- Outermost point of a pyramid puzzle's corner. Fingers turn it, and it covers a screw that the owner must sometimes reach, so it has to come off and go back on undamaged.
- Measured along the axis from the puzzle's middle: three outer faces, at 19.5 degrees to the axis, would meet at 62.5 mm if sharp. The corner piece below ends at 34.4 mm; stay 0.4 mm clear of it.
- It mounts on an acetal carrier with a triangular flange from 34.8 to 37.3 mm. The flange's sides lie 7.9 mm from the axis, with a barb out to 8.2 mm at 35.9 mm. Above the barb they lean in by 19.5 degrees, to 7.7 mm at the top. The flange's corners are rounded to 2 mm at the barb. A round boss, 9.4 mm across and narrowing by 0.6 degrees a side, continues to 43.8 mm.
- It must hold a straight pull of 15 N, and a fall of the 80 g puzzle from 850 mm onto this point.
- Quantity: 1,200,000 a year.

Since the tip must come off again, it snaps on. Each wall has a bead, 8 mm long and 0.25 mm high, that hooks under the carrier's barb with a catch of 45 degrees. The barb stands out 0.3 mm, so the walls stay slightly sprung and the tip doesn't rattle. A pull of 15 N puts 5 N on each bead.

I use black ABS, springy enough for this, moulded along the axis. The cavity leaves first; then the walls can spring outward while the low beads strip off the core. Walls are 1.5 mm, and about 1 mm where a rebate fits round the flange and keys the tip to it.

A fall on the point would lever the beads out. Three ribs, 1 mm thick, therefore close round the carrier's boss with 0.1 mm of play. They stand in the corners behind the ridges and leave the middles of the walls free to flex. The ridges are rounded to 1.5 mm for the fingers.

The part in CadQuery (millimetres):

```python
"""Tip."""

from math import acos, cos, degrees, radians, sin, sqrt, tan
import cadquery as cq

CELL = 34  # side of one of the nine triangles of a face
CUT = CELL / sqrt(24)  # from the puzzle's middle to the plane on which a layer turns
FACE = 3 * CUT
SPREAD = degrees(acos(-1 / 3))  # between two axes
LEAN = SPREAD - 90  # of a face to an axis
RIDGE_R = 1.5
BORDER_R = 0.8
GAP = 0.2  # running clearance
WALL, RIB, DRAFT = 1.5, 1.2, 0.6
TIP_GAP = 0.4
TIP_BASE = 5 * CUT + GAP / 2
CENTRE_TOP = TIP_BASE - TIP_GAP
FLANGE_R, FLANGE_T, FLANGE_CORNER = 7.9, 2.5, 2  # FLANGE_R: to the middle of a side
FLANGE_TOP = TIP_BASE + FLANGE_T
BARB, BARB_AT = 0.3, TIP_BASE + 1.1
BEAD, BEAD_L = 0.25, 8  # a little lower than the barb: it strips from the mould, and the wall stays sprung against the flange
BARB_R = FLANGE_R + BARB
BOSS_D = 9.4
BOSS_PLAY = 0.1


def tip_cell(base, inset=0):
    """The corner of the tetrahedron above the base, with its faces moved in by the inset."""
    top = 3 * (FACE - inset)
    corner_r = (top - base) / sqrt(2)
    apex = cq.Vector(0, 0, top)
    a, b, c = [
        cq.Vector(corner_r * cos(radians(turn)), corner_r * sin(radians(turn)), base)
        for turn in (0, 120, 240)
    ]
    faces = [
        cq.Face.makeFromWires(cq.Wire.makePolygon(points, close=True))
        for points in ([a, c, b], [a, b, apex], [b, c, apex], [c, a, apex])
    ]
    return cq.Workplane(obj=cq.Solid.makeSolid(cq.Shell.makeShell(faces)))


def triangle(inradius, corner):
    points = [
        (2 * inradius * cos(radians(turn)), 2 * inradius * sin(radians(turn)))
        for turn in (0, 120, 240, 0)
    ]
    return cq.Sketch().polygon(points).vertices().fillet(corner)


rebate_r, crest = BARB_R + GAP / 2, BARB_AT - BARB

hollow = tip_cell(FLANGE_TOP, WALL).edges(">Z").fillet(RIDGE_R / 2)

# ribs round the carrier's boss
rib_h = CELL / 2
rib_growth = 2 * rib_h * tan(radians(DRAFT))
rib = (
    cq.Workplane("XY", origin=((BOSS_D + BOSS_PLAY) / 2 + FACE / 2, 0, FLANGE_TOP))
    .rect(FACE, RIB - GAP)
    .workplane(offset=rib_h)
    .rect(FACE + rib_growth, RIB - GAP + rib_growth)
    .loft()
)
for turn in (0, 120, 240):
    hollow = hollow.cut(rib.rotate((0, 0, 0), (0, 0, 1), turn))

tip = (
    tip_cell(TIP_BASE)
    .edges(">Z").fillet(RIDGE_R)
    .faces("<Z").edges().fillet(BORDER_R)
    .cut(hollow)
)

# seats and keys the tip on the carrier's flange
rebate = cq.Workplane("XY", origin=(0, 0, BARB_AT)).placeSketch(triangle(rebate_r, FLANGE_CORNER - GAP))
tip = tip.cut(rebate.extrude(FLANGE_TOP - BARB_AT, taper=LEAN, combine=False))
tip = tip.cut(rebate.extrude(CENTRE_TOP - BARB_AT, combine=False))

# beads, with a catch of 45 degrees
bead = (
    cq.Workplane("XZ")
    .polyline([
        (FLANGE_R + BEAD, FLANGE_TOP), (FLANGE_R + BEAD, crest + BEAD), (FLANGE_R, crest), (FLANGE_R, crest - GAP),
        (rebate_r, TIP_BASE), (rebate_r + GAP, FLANGE_TOP),
    ])
    .close()
    .extrude(BEAD_L / 2, both=True)
)
for turn in (60, 180, 300):
    tip = tip.union(bead.rotate((0, 0, 0), (0, 0, 1), turn))

result = tip
```
